Each gas valve in a cryopump's helium drive is opened by a rocker, and this part holds the rocker's pivot pin on the valve plate. Measured from the plate's top face, the pin (4 mm m6, 14 mm long) lies 12.7 mm up, square to a rocker that is 7 mm thick, 8 mm high and reaches 38 mm to its valve; the plate offers a slot 16 x 8 mm and 2 mm deep, running along the rocker, with an M3 thread at its middle, and a wall stands 8 mm from that thread's axis. With the cam roller 24 mm from the pin and 94 N at the valve, the pin is pressed down with 94 x (38/24 - 1) = 55 N, 72 times a minute in dry helium, and 600 posts are needed a year.

The post must hold a pin at a set height and aim a 38 mm rocker at its valve. At 55 N strength is no issue, so it is turned from free-cutting 303 bar. A 7.2 mm fork gives the rocker 0.1 mm a side and leaves cheeks 3.35 mm thick. Their cross hole is reamed to 3.98 mm, so the m6 pin presses in and stays.

A tongue 7.95 mm wide does the aiming. Its flats are 11.4 mm long, so 0.05 mm of play lets the valve end swing 38 x 0.05 / 11.4 = 0.17 mm either way. It is 1.5 mm high in a 2 mm slot, so the post stands on its shoulders and not on the tongue.

One M3 screw goes through the fork's floor, which lies 3.5 mm above the plate. Its 3 mm head ends 2.2 mm below the rocker. The 13.9 mm diameter leaves 1 mm to the wall.

The part in FreeCAD (millimetres):

```python
"""Rocker post."""

import FreeCAD as App
import Part
from FreeCAD import Vector

NECK_TOP = 418
CYLINDER_FLANGE_T = 8
DECK = NECK_TOP + CYLINDER_FLANGE_T
AXIS = 508  # height of the motor's axis
ROCKER_H = 8
VALVE_LASH = 0.3  # at the cam, set to a height gauge by the screw in the rocker's tip: each valve is open for 150 degrees
PIVOT_Z = AXIS - 16 - VALVE_LASH - ROCKER_H / 2
POST_D, POST_H, POST_FLOOR, POST_SLOT = 13.9, 18, 3.5, 7.2
TONGUE_W = 7.95
TONGUE_H = 1.5
PIN_TIGHT = 3.98
PLATE_H = 49
PLATE_TOP = DECK + PLATE_H

post = Part.makeCylinder(POST_D / 2, TONGUE_H + POST_H, Vector(0, 0, -TONGUE_H))

# the tongue is what stays between two flats at the foot
flats = [
    Part.makeBox(2 * POST_D, POST_D, TONGUE_H, Vector(-POST_D, y, -TONGUE_H))
    for y in (TONGUE_W / 2, -TONGUE_W / 2 - POST_D)
]
slot = Part.makeBox(2 * POST_D, POST_SLOT, POST_H, Vector(-POST_D, -POST_SLOT / 2, POST_FLOOR))
screw_hole = Part.makeCylinder(3.4 / 2, POST_FLOOR + TONGUE_H, Vector(0, 0, -TONGUE_H))
pin_hole = Part.makeCylinder(
    PIN_TIGHT / 2, 2 * POST_D, Vector(0, -POST_D, PIVOT_Z - PLATE_TOP), Vector(0, 1, 0)
)

for tool in flats + [slot, screw_hole, pin_hole]:
    post = post.cut(tool)

result = post
Part.show(result)
```
